Above the four electrics boxes of a rover, a floor is needed for its video and network units. Only one is made a year. Origin in the middle.

- It lies on the boxes' flat tops, which leave gaps of 76 mm along x and 70 mm along y, and closes a 136 x 96 mm window in each.
- A clear cover comes down round it, 594 x 394 mm inside.
- M4 threads below: at (+/-235, +/-183), shared with the cover's brackets, and at (+/-80, +/-62).
- Five units, 0.9 kg together, are taped on; students may move them. Two ribs bring the laptop's 2 kg down at x = +/-60, near the long edges.
- Bundles of leads come up through the gaps at (0, 0) and (158, 0). The nearest unit starts at x = 180.
- The floor should insulate. Dry.

The longest free span is a 136 x 96 mm window and the load is about 3 kg, so a light board will do. Plywood, 4 mm thick, insulates, takes tape well and costs little. It is cut by laser in one pass with all its holes, then painted.

The outline is 592 x 392 mm with 2 mm corners, which leaves the cover 1 mm on every side. Eight 4.5 mm holes match the threads below; the four outer ones also take the cover's brackets, so the same screws hold both.

Two 34 mm holes let the leads through. They lie over the gaps between the boxes, so no box top is in the way. The one at x = 158 ends at 175, which is 5 mm short of the nearest unit.

The model, in CadQuery:

```python
"""Deck."""

import cadquery as cq

LENGTH, WIDTH = 600, 400
PILLAR_AT = (80, 62)
COVER_T = 3
COVER_U, COVER_V = LENGTH / 2 - COVER_T, WIDTH / 2 - COVER_T
DECK_T, DECK_PLAY, DECK_HOLES, DECK_HOLE_D = 4, 1, ((0, 0), (158, 0)), 34
BRACKET_HOLE = 14
BRACKET_AT = (235, COVER_V - BRACKET_HOLE)
CLEAR = {3: 3.4, 4: 4.5, 5: 5.5, 6: 6.6}


def grid(length, width):
    return [(x * length / 2, y * width / 2) for x in (-1, 1) for y in (-1, 1)]


deck = (
    cq.Workplane("XY")
    .rect(2 * (COVER_U - DECK_PLAY), 2 * (COVER_V - DECK_PLAY))
    .extrude(DECK_T)
    .edges("|Z")
    .fillet(2)
)
holes = (
    cq.Workplane("XY")
    .pushPoints(DECK_HOLES)
    .circle(DECK_HOLE_D / 2)
    .extrude(DECK_T)
    .pushPoints([at for u, v in (BRACKET_AT, PILLAR_AT) for at in grid(2 * u, 2 * v)])
    .circle(CLEAR[4] / 2)
    .extrude(DECK_T)
)

result = deck.cut(holes)
```
